- Front and side walls of a benchtop liquid-handling instrument; 200 a year. Datum: front lower left outer corner (x right, y back, z up), mm.
- Base below: clearance holes for M4 at x 12/308, y 60/255, and at x 160, y 12.
- Deck 320 × 145, underside at z 180, takes a 50 N push. M4 threads at x 12/308, y 30/125, screwed from below before the base goes on.
- Hood, 317 wide, joined permanently between the side walls. Its top starts at y 145, z 190, rises at 19° to z 228, then runs level to y 273.5. The side walls end at y 275.
- Removable front cover 282 × 170, centred at x 160, z 90. M4 screws at x 44/276, z 20/168; hanging pins with 5.5 flanges at x 32/288, z 168.
- A tray 214 wide and 12 high leaves through the front.
- Left wall, z 38: mains inlet 31 × 27 at y 241, switch 22 × 28 at y 182.
- A bulkhead at y 160 is welded to the side walls and the hood, and keeps the mains parts behind it dry. Solvent vapour collects ahead of it and needs air.

The walls carry little load but many openings, so one blank of 1.5 mm steel is laser-cut and folded into a U. It is powder-coated after the bulkhead and the hood are welded in.

- Flanges 20 mm wide turn inward at the bottom and under the deck. They stiffen the edges, seat the deck and put the screws 12 mm from the walls. Their front corners are mitred so that they do not collide.
- The lower flange has 8.6 mm holes under the deck screws, which let an 8 mm screw head and its driver through.
- The front opening is 264 × 162 mm. Ears at its corners carry the cover's nuts and pin holes, and leave 218 mm between them for the 214 mm tray.
- A notch reaches 3 mm past the cover's left edge, to lift the cover by.
- Two rows of eight slots, 40 × 4 mm, in the right wall let air in low and out high.
- The side walls follow the hood's slope, so the weld runs along one plain edge.

The model, in FreeCAD:

```python
"""Case shell. Its underside lies at z = FLOOR = 10, so every z here is 10 more than in the brief."""

import FreeCAD as App
import Part
from FreeCAD import Vector
from math import radians, sin, tan

WIDTH, DEPTH, HEIGHT = 320, 275, 228
FRONT_HEIGHT = 180
SHEET, BEND_R = 1.5, 2
CORNER = SHEET + BEND_R
FLANGE, FLANGE_HOLE, MITRE_GAP = 20, 12, 0.5  # inward flanges
FOOT_H = 7
BASE_T = 3
DECK_DEPTH = 145
DECK_T = 10
SLOPE = 19
MID = WIDTH / 2
FLOOR = FOOT_H + BASE_T
SEAT = FLOOR + FRONT_HEIGHT
DECK_TOP = SEAT + DECK_T
TOP = FLOOR + HEIGHT
RIDGE = DECK_DEPTH + (TOP - DECK_TOP) / tan(radians(SLOPE))
RELIEF_DEPTH = CORNER + 1
CLEAR = {3: 3.4, 4: 4.5, 5: 5.5}
CLINCH_HOLE = {3: 4.2, 4: 5.4, 5: 6.4}
CASE_SCREWS = [(x, y) for x in (FLANGE_HOLE, WIDTH - FLANGE_HOLE) for y in (60, 255)] + [(MID, FLANGE_HOLE)]
DECK_SCREWS = [(x, y) for x in (FLANGE_HOLE, WIDTH - FLANGE_HOLE) for y in (30, 125)]
ACCESS_HOLE = 8.6
VENT_L = 40
VENT_W = 4
VENT_PITCH = 12
BAY_VENT_Y, BAY_VENT_COUNT, BAY_VENT_ZS = 80, 8, (FLOOR + 45, FLOOR + 135)  # in the right wall: the wet bay's own air, in below and out above
OPENING_W, OPENING_LOW, OPENING_HIGH, EAR_W, EAR_ZS = 264, FLOOR + 9, SEAT - 9, 23, (FLOOR + 30, FLOOR + 158)
NOTCH_X, NOTCH_Z, NOTCH_H = 16, FLOOR + 153, 14
THUMB_XS, THUMB_HIGH, THUMB_LOW = (MID - 116, MID + 116), FLOOR + 168, FLOOR + 20
PANEL_PINS, PANEL_PIN_HOLE = [(MID + side * 128, THUMB_HIGH) for side in (-1, 1)], 6  # the panel hangs on them while its screws are out
MAINS_Z = FLOOR + 38
ROCKER_Y = 182
ROCKER_CUT = (22, 28)
INLET_Y, INLET_CUT = 241, (31, 27)  # IEC 60320 C14

XZ = App.Placement(Vector(0, 0, 0), App.Rotation(Vector(1, 0, 0), 90)).toMatrix()
YZ = App.Placement(Vector(0, 0, 0), App.Rotation(Vector(1, 1, 1), 120)).toMatrix()


def rounded(corners):
    """A face through corners (x, y) or (x, y, radius)."""
    points = [Vector(c[0], c[1], 0) for c in corners]
    edges, bends = [], []
    for i, corner in enumerate(corners):
        point = points[i]
        r = corner[2] if len(corner) == 3 else 0
        if not r:
            bends.append((point, point))
            continue
        back = (points[i - 1] - point).normalize()
        ahead = (points[(i + 1) % len(points)] - point).normalize()
        half = back.getAngle(ahead) / 2
        start, end = point + back * (r / tan(half)), point + ahead * (r / tan(half))
        middle = point + (back + ahead).normalize() * (r / sin(half) - r)
        bends.append((start, end, middle))
    for i, bend in enumerate(bends):
        if len(bend) == 3:
            edges.append(Part.Arc(bend[0], bend[2], bend[1]).toShape())
        following = bends[(i + 1) % len(bends)][0]
        if bend[1].distanceToPoint(following) > 1e-6:
            edges.append(Part.LineSegment(bend[1], following).toShape())
    return Part.Face(Part.Wire(edges))


def folded(path, thickness, radius):
    """The section of a sheet that is folded along path; the metal lies on the path's right."""
    points = [Vector(x, y, 0) for x, y in path]
    ways = [(b - a).normalize() for a, b in zip(points, points[1:])]
    near, far = [], []
    for point, a, b in zip(points, ways[:1] + ways, ways + ways[-1:]):
        turn = a.cross(b).z
        across = point + Vector(a.y + b.y, -a.x - b.x, 0) * (thickness / (1 + a.dot(b)))
        radii = (0, 0) if abs(turn) < 1e-9 else (radius, radius + thickness) if turn > 0 else (radius + thickness, radius)
        near.append((point.x, point.y, radii[0]))
        far.append((across.x, across.y, radii[1]))
    return rounded(near + far[::-1])


def drill(top, places, diameter, depth):
    """Flat-bottomed holes, down from z = top."""
    return [Part.makeCylinder(diameter / 2, depth, Vector(x, y, top - depth)) for x, y in places]


def mirrored(shape, base, normal):
    """A copy of shape, mirrored in the plane through base."""
    return Part.makeCompound([shape]).mirror(base, normal)


def case_flange(length, square_end=False):
    """An inward flange along X under a wall whose outer face is Y = 0; it is mitred where it meets the next."""
    start = CORNER + MITRE_GAP
    end = [(length, 0), (length, FLANGE)] if square_end else [(length - start, 0), (length - start, CORNER), (length - FLANGE - MITRE_GAP, FLANGE)]
    section = folded([(FLANGE, 0), (0, 0), (0, 2 * CORNER)], SHEET, BEND_R).transformed(YZ)
    outline = rounded([(start, 0), *end, (FLANGE + MITRE_GAP, FLANGE), (start, CORNER)])
    return section.extrude(Vector(length, 0, 0)).common(outline.extrude(Vector(0, 0, 2 * CORNER)))


def side_skyline():
    """The upper edge of a side wall, from the rear to the relief behind its top flange."""
    return [(DEPTH, TOP, CORNER), (RIDGE, TOP, CORNER), (DECK_DEPTH, DECK_TOP, CORNER), (DECK_DEPTH, SEAT - RELIEF_DEPTH), (DECK_DEPTH - SHEET, SEAT - RELIEF_DEPTH)]


def front_opening():
    """The service opening, with ears for the panel's nuts and a notch to lift the panel by."""
    def side(way):
        edge, ear = (MID + way * (OPENING_W / 2 - inset) for inset in (0, EAR_W))
        return [(ear, OPENING_LOW, 3), (ear, EAR_ZS[0], 3), (edge, EAR_ZS[0], 3), (edge, EAR_ZS[1], 3), (ear, EAR_ZS[1], 3), (ear, OPENING_HIGH, 3)]

    left, low, high = MID - OPENING_W / 2, NOTCH_Z - NOTCH_H / 2, NOTCH_Z + NOTCH_H / 2
    notch = [(left, low, 3), (NOTCH_X, low, 1), (NOTCH_X, high, 1), (left + EAR_W, high, 3)]
    return rounded(side(1) + (side(-1)[:3] + notch + side(-1)[5:])[::-1])


def bay_vents():
    """As (y, z)."""
    slots = []
    r, reach = VENT_W / 2, (VENT_L - VENT_W) / 2
    for z in BAY_VENT_ZS:
        for i in range(BAY_VENT_COUNT):
            y = BAY_VENT_Y + (i - (BAY_VENT_COUNT - 1) / 2) * VENT_PITCH
            a, b = Vector(y + r, z - reach, 0), Vector(y + r, z + reach, 0)
            c, d = Vector(y - r, z + reach, 0), Vector(y - r, z - reach, 0)
            slots.append(Part.Face(Part.Wire([
                Part.LineSegment(a, b).toShape(),
                Part.Arc(b, Vector(y, z + VENT_L / 2, 0), c).toShape(),
                Part.LineSegment(c, d).toShape(),
                Part.Arc(d, Vector(y, z - VENT_L / 2, 0), a).toShape(),
            ])))
    return slots


walls = folded([(WIDTH, DEPTH), (WIDTH, 0), (0, 0), (0, DEPTH)], SHEET, BEND_R)
walls = walls.translated(Vector(0, 0, FLOOR + CORNER)).extrude(Vector(0, 0, HEIGHT))
profile = rounded([(0, FLOOR), (DEPTH, FLOOR), *side_skyline(), (DECK_DEPTH - SHEET, SEAT - CORNER), (0, SEAT - CORNER)])
shell = walls.common(profile.transformed(YZ).extrude(Vector(WIDTH, 0, 0)))

halfway = (Vector(0, 0, (FLOOR + SEAT) / 2), Vector(0, 0, 1))
centre = (Vector(MID, 0, 0), Vector(1, 0, 0))
front = case_flange(WIDTH).translated(Vector(0, 0, FLOOR))
right = App.Placement(Vector(WIDTH, 0, FLOOR), App.Rotation(Vector(0, 0, 1), 90)).toMatrix()
lower, upper = (case_flange(length, True).transformed(right) for length in (DEPTH, DECK_DEPTH - SHEET))
upper = mirrored(upper, *halfway)
flanges = [front, mirrored(front, *halfway), lower, mirrored(lower, *centre), upper, mirrored(upper, *centre)]
shell = shell.multiFuse([solid for flange in flanges for solid in flange.Solids]).removeSplitter()

cuts = [front_opening().transformed(XZ).extrude(Vector(0, SHEET, 0))]
for x in THUMB_XS:
    for z in (THUMB_HIGH, THUMB_LOW):
        cuts.append(Part.makeCylinder(CLINCH_HOLE[4] / 2, SHEET, Vector(x, 0, z), Vector(0, 1, 0)))
for x, z in PANEL_PINS:
    cuts.append(Part.makeCylinder(PANEL_PIN_HOLE / 2, SHEET, Vector(x, 0, z), Vector(0, 1, 0)))
for slot in bay_vents():
    cuts.append(slot.transformed(YZ).translated(Vector(WIDTH - SHEET, 0, 0)).extrude(Vector(SHEET, 0, 0)))
for y, (w, h) in ((ROCKER_Y, ROCKER_CUT), (INLET_Y, INLET_CUT)):
    cuts.append(Part.makeBox(SHEET, w, h, Vector(0, y - w / 2, MAINS_Z - h / 2)))
cuts += drill(FLOOR + SHEET, CASE_SCREWS, CLINCH_HOLE[4], SHEET)
cuts += drill(SEAT, DECK_SCREWS, CLEAR[4], SHEET)
cuts += drill(FLOOR + SHEET, DECK_SCREWS, ACCESS_HOLE, SHEET)

result = shell.cut(cuts).removeSplitter()
Part.show(result)
```
